The control lid of an indoor tugger closes an opening in its sloping nose and carries every control. Datum: middle of the nose's upper edge, x across, y up the slope. The opening spans x ±174, y −32 to −238, with 45 mm front corners. Hinge leaves lie on top, with M4 screws at x = ±143 ±12.5, y = −35.5. Five 22 mm devices sit at (−131, −162), (±66, −194), (100, −76) and (100, −162). The screen needs 119 × 93 mm at (0, −113), the gauge 50 × 23 at (−131.5, −76.5), the breaker 18.8 × 45.8 at (146, −118) with M3 screws at ±19 by ±19. A guard stands on M4 standoffs at (±168, −65), (±168, −181) and (±112, −212). A bow handle has 100 mm centres. Two M4 transport screws enter the frame at (±91, −251). 300 a year.

Hinges and handle are screwed on from above, and loose nuts behind a crowded panel would be a nuisance, so the sheet takes the threads itself: 4 mm S235, one diameter for M4. It is laser-cut, since every opening is then free of tooling, and painted.

The plate covers x ±186 and y −25 to −260, which laps the opening by 12 mm at the sides, 22 mm in front and 7 mm behind. Front corners of 80 mm radius still cover the opening's corners by more than 8 mm.

The handle goes at y = −245, near the front edge, for a low lifting force. There the frame lies directly under the lid, so its screws must end flush. The transport screws are countersunk for the same neat top face. Panel devices get 22.3 mm holes, and six 7.1 mm holes take clinched standoffs. The outer rim has a 0.2 mm edge break for the hands that lift it.

The part in build123d (millimetres):

```python
"""Lid."""

from build123d import *

EDGE_BREAK = 0.2  # brushed on the cut edges that a hand meets, where a sheet is too large to tumble
LID_X, LID_BACK, LID_FRONT = 186, -25, -260
LID_R, LID_T = 80, 4
GUARD_SCREWS = [(s * x, y) for s in (-1, 1) for x, y in ((168, -65), (168, -181), (112, -212))]
SCREEN = (0, -113)
SCREEN_CUT = (119, 93)
GAUGE = (-131.5, -76.5)
GAUGE_CUT = (50, 23)
BREAKER = (146, -118)
BREAKER_CUT = (18.8, 45.8)
BREAKER_SCREWS = [(x, y) for x in (-19, 19) for y in (-19, 19)]
STOP_BUTTON, RED_BUTTON, GREEN_BUTTON = (-131, -162), (-66, -194), (66, -194)
SELECTOR, CHARGE = (100, -76), (100, -162)
ROUND_DEVICES, DEVICE_HOLE = [STOP_BUTTON, RED_BUTTON, GREEN_BUTTON, SELECTOR, CHARGE], 22.3  # IEC 60947-5-1 panel hole
HINGE_X = 143
HINGE_Y = -23
HINGE_HOLES = 25
LEAF_SCREWS = {way: [(s * HINGE_X + x * HINGE_HOLES / 2, HINGE_Y + way * HINGE_HOLES / 2) for s in (-1, 1) for x in (-1, 1)] for way in (1, -1)}
HANDLE_Y = -245
HANDLE_SPAN = 100
HANDLE_SCREWS = [(s * HANDLE_SPAN / 2, HANDLE_Y) for s in (-1, 1)]
LID_LOCKS = [(-91, -251), (91, -251)]
CLEAR = {3: 3.4, 4: 4.5, 5: 5.5, 6: 6.6, 8: 9, 10: 11}
STANDOFF_D = 7.1
CUT = Mode.SUBTRACT
DOWN = (Align.CENTER, Align.CENTER, Align.MAX)
PZ = (0, 0, 1)


def at(point, way=PZ):
    """A place whose z points the given way: out of a hole, or from a screw's tip to its head."""
    return Plane(point, z_dir=way).location


def about(centres, pattern):
    return [(c[0] + x, c[1] + y) for c in centres for x, y in pattern]


def level(points, z, way=PZ):
    return [at((x, y, z), way) for x, y in points]


def rect(x0, x1, y0, y1, r=0, mode=Mode.ADD):
    with Locations(((x0 + x1) / 2, (y0 + y1) / 2)):
        RectangleRounded(x1 - x0, y1 - y0, r, mode=mode) if r else Rectangle(x1 - x0, y1 - y0, mode=mode)


def window(centre, size, r=0):
    rect(centre[0] - size[0] / 2, centre[0] + size[0] / 2, centre[1] - size[1] / 2, centre[1] + size[1] / 2, r, CUT)


def holes(d, points):
    with Locations(*points):
        Circle(d / 2, mode=CUT)


def bore(d, depth, places, mode=CUT):
    with Locations(*places):
        Cylinder(d / 2, depth, align=DOWN, mode=mode)


def sunk(size, depth, places):
    """Clearance holes, countersunk for ISO 10642."""
    bore(CLEAR[size], depth, places)
    with Locations(*places):
        Cone(size / 2, 1.12 * size, 0.62 * size, align=DOWN, mode=CUT)


def outline(corners, plane=Plane.XY):
    """A face through corners (x, y), (x, y, chamfer) or (x, y, -radius)."""
    with BuildSketch() as s:
        Polygon(*[c[:2] for c in corners], align=None)
        for x, y, size in (c for c in corners if len(c) == 3):
            corner = s.vertices().sort_by_distance((x, y, 0))[0]
            chamfer(corner, size) if size > 0 else fillet(corner, -size)
    return plane * s.sketch


def round_nosed(half, back, front, r, back_r=0):
    return outline([(-half, front, -r), (half, front, -r), *[(x, back, -back_r) if back_r else (x, back) for x in (half, -half)]])


def rim_edges(plate):
    """Round a flat plate's outline, on both sides."""
    return [edge for face in plate.faces().filter_by(Axis.Z) for edge in face.outer_wire().edges()]


with BuildPart() as p:
    with BuildSketch():
        add(round_nosed(LID_X, LID_BACK, LID_FRONT, LID_R, 2))
        for centre, size in ((SCREEN, SCREEN_CUT), (GAUGE, GAUGE_CUT), (BREAKER, BREAKER_CUT)):
            window(centre, size)
        holes(DEVICE_HOLE, ROUND_DEVICES)
        holes(STANDOFF_D, GUARD_SCREWS)
        holes(CLEAR[3], about([BREAKER], BREAKER_SCREWS))
        holes(4, LEAF_SCREWS[-1] + HANDLE_SCREWS)
    extrude(amount=LID_T)
    chamfer(rim_edges(p.part), EDGE_BREAK)
    sunk(4, LID_T, level(LID_LOCKS, LID_T))  # for screws that lock the lid in transport

result = p.part
```
